This fixed tube guides a lifting nut and must stop it turning. Heights are from the lower end; the top is at 207.5 mm.

- It screws into an aluminium housing: M52 x 1.5 from 2.5 to 18 mm, where a seat takes a 56 mm shoulder.
- The nut's flange is 45.5 mm across and 17 mm high. It has two opposite slots 8.4 mm wide with floors 20.2 mm from the axis. It travels up to 176 mm and is put in from the top.
- Two plastic guide rings, 47.94 mm outside, fill the top from 177 mm. Each has a groove for M4 set screws, at 180.5 and 202.5 mm.
- A sensor is clamped on the 56 mm outside.

Torque from the nut is 21.5 N m, and 40 at worst. The thrust does not pass through the tube. Keep it light. Volume: 600 a year.

The nut needs two straight keys along its whole travel. An extrusion brings them with it, so the tube is 6063 with 56 mm outside, 46 mm bore and two ribs 8 mm wide whose tips are 20.6 mm from the axis. The bore stays as extruded, since the flange has 0.5 mm of play.

The ends are turned. Below, the M52 thread and a 49.8 mm nose leave 1.9 mm of wall at the thinnest. There 40 N m gives about 6 MPa of shear. The 56 mm shoulder tightens on the housing's seat. On the way down the nut's torque tends to unscrew the tube, so the thread also takes thread locker; the joint holds 150 N m against the 40.

Above, the mouth is bored to 48 mm over 30.5 mm for the guide rings, which removes the ribs there. A short cone leads the nut onto them. Four cross-tapped M4 holes, two to a ring, take the set screws. The tube is anodised.

The model, in FreeCAD:

```python
"""Outer tube.

The solid's lower end is at z = 0. The heights named _Z are taken from the actuator's rear tip, 112 mm below that end.
"""

import math
import FreeCAD as App
import Part
from FreeCAD import Vector

CLEAR = 0.2
BARREL_TOP_Z = 132
TUBE_THREAD, TUBE_THREAD_Z = 52, (114.5, 127.5)
TUBE_SEAT = 2
TUBE_D, TUBE_Z, TUBE_TOP_Z, TUBE_EDGE = 56, 112, 319.5, 1.5
TUBE_BORE, MOUTH_D = 46, 48
KEY_RIB_W = 8
KEY_RIB_R = 20.6
GUIDE_Z = 289
MOUTH_SCREW_Z = (292.5, 314.5)
THREAD_RELIEF = 2.2  # an outside relief is this much under its thread


def chamfered(rows):
    """The corners of an outline, with each chamfer as two."""
    out = []
    for k, (d, z, *c) in enumerate(rows):
        for other in (rows[k - 1], rows[(k + 1) % len(rows)]) if c else ():
            part = c[0] / math.hypot((other[0] - d) / 2, other[1] - z)
            out.append((d + (other[0] - d) * part, z + (other[1] - z) * part))
        out += [] if c else [(d, z)]
    return out


def half_section(rows):
    """The half section of a turned piece, to be revolved about Z."""
    points = [Vector(d / 2, 0, z) for d, z in chamfered(rows)]
    return Part.Face(Part.makePolygon(points + points[:1]))


def above(z0, rows):
    return [(d, z - z0, *c) for d, z, *c in rows]


def tube_bore():
    """The bore less its two key ribs, running past both ends of the tube."""
    length = TUBE_TOP_Z - TUBE_Z
    bore = Part.makeCylinder(TUBE_BORE / 2, length + 2, Vector(0, 0, -1))
    rib = Part.makeBox(4, KEY_RIB_W, length + 4, Vector(KEY_RIB_R, -KEY_RIB_W / 2, -2))
    rib = rib.makeFillet(0.5, [e for e in rib.Edges if e.BoundBox.ZLength > length])
    return bore.cut([rib, rib.rotated(Vector(0, 0, 0), Vector(0, 0, 1), 180)])


TUBE_NOSE_D = TUBE_THREAD - THREAD_RELIEF
TUBE_OUTSIDE = above(TUBE_Z, [
    (0, TUBE_Z), (TUBE_NOSE_D, TUBE_Z, 0.5), (TUBE_NOSE_D, TUBE_THREAD_Z[0]), (TUBE_THREAD, TUBE_THREAD_Z[0] + 1.1), (TUBE_THREAD, TUBE_THREAD_Z[1]),
    (TUBE_NOSE_D, TUBE_THREAD_Z[1]), (TUBE_NOSE_D, BARREL_TOP_Z - TUBE_SEAT), (TUBE_D, BARREL_TOP_Z - TUBE_SEAT), (TUBE_D, TUBE_TOP_Z)])
RIB_LEAD_IN = [(TUBE_BORE + 2 * CLEAR, GUIDE_Z), (2 * KEY_RIB_R - 1, GUIDE_Z - 2)]  # the nut goes in from the mouth
TUBE_MOUTH = above(TUBE_Z, [(MOUTH_D, TUBE_TOP_Z, 0.4), (MOUTH_D, GUIDE_Z), *RIB_LEAD_IN, (0, RIB_LEAD_IN[1][1])])

tube = half_section(TUBE_OUTSIDE + TUBE_MOUTH).revolve(Vector(0, 0, 0), Vector(0, 0, 1), 360)
tube = tube.cut(tube_bore())
top_edge = [e for e in tube.Edges
            if isinstance(e.Curve, Part.Circle)
            and abs(e.Curve.Radius - TUBE_D / 2) < 1e-4
            and abs(e.Curve.Center.z - (TUBE_TOP_Z - TUBE_Z)) < 1e-4]
tube = tube.makeFillet(TUBE_EDGE, top_edge)
tube = tube.cut([Part.makeCylinder(2, 2 * TUBE_D, Vector(0, -TUBE_D, z - TUBE_Z), Vector(0, 1, 0))
                 for z in MOUTH_SCREW_Z])

result = tube
Part.show(result)
```
